The side frame of a plant rack has a short front leg and a tall rear post. A curved member above the upper shelf ties the post's top to the leg and finishes the outline of the side.

- Leg and post are upright 10 mm tubes with axes 213 mm apart, in one plane.
- The member leaves the leg level, 511 mm above the floor, and meets the post's near face at 738 mm.
- The leg carries a 14 mm ball whose top is at 571 mm. Leave at least 35 mm beside it for fingers.
- The frame folds flat, so the member must stay within the thickness of the tubes.
- People will lift the rack by it and its twin on the other side, with the plants on: 31 N of rack and 100 N of plants, so 66 N on each.
- 40,000 a year, used outdoors and coated after welding.

Between the tube faces the member spans 203 mm and climbs 227 mm. I make it from 6 mm S235 rod, which stays inside the 10 mm tubes. Taken as a simple span, a 66 N lift at the middle gives 66 × 203 / 4 / 21.2 = 158 MPa, below the steel's yield of 235 MPa.

The rod runs level for 18 mm, turns upright, then turns the other way into a slope of 19° up to the post. Both bends have a 30 mm centre-line radius, so one tool on a CNC wire bender makes them, and the part lies in one plane. The upright stretch stands 53 mm from the leg's axis and leaves 43 mm beside the ball.

The level end meets the leg square. The sloping end is bent slightly long and then ground to a vertical face, so that it lies against the post for welding.

The part in CadQuery (millimetres):

```python
"""Arm. The origin is on the rod's axis at the leg's face, 511 mm above the floor; X runs to the post and Y up."""

from math import cos, radians, sin
import cadquery as cq

DEPTH = 259
TUBE_D = 10
FOOT_D = 18
LEG_X = FOOT_D - DEPTH
HINGE_X = -28
BAND_RAIL_L = HINGE_X - LEG_X - TUBE_D
ARM_D, ARM_R, ARM_SLOPE = 6, 30, 19
ARM_X, ARM_LOW_Z, ARM_HIGH_Z = -188, 511, 738
ARM_TRIM = 1.5
ARM_SIN, ARM_COS = sin(radians(ARM_SLOPE)), cos(radians(ARM_SLOPE))
ARM_RUN = (HINGE_X - TUBE_D / 2 - ARM_X - ARM_R * (1 - ARM_SIN)) / ARM_COS
ARM_RISE = ARM_HIGH_Z - ARM_LOW_Z - ARM_R * (1 + ARM_COS) - ARM_RUN * ARM_SIN
ARM_FOOT = ARM_X - ARM_R - LEG_X - TUBE_D / 2

path = (
    cq.Workplane("XY")
    .hLine(ARM_FOOT)
    .tangentArcPoint((ARM_R, ARM_R))
    .vLine(ARM_RISE)
    .tangentArcPoint((ARM_R * (1 - ARM_SIN), ARM_R * ARM_COS))
    .line((ARM_RUN + ARM_TRIM) * ARM_COS, (ARM_RUN + ARM_TRIM) * ARM_SIN)
)

arm = cq.Workplane("YZ").circle(ARM_D / 2).sweep(path)

beyond_post = (
    cq.Workplane("YZ", origin=(BAND_RAIL_L, 0, 0))
    .rect(2 * DEPTH, 2 * ARM_D)
    .extrude(TUBE_D)
)

result = arm.cut(beyond_post)
```
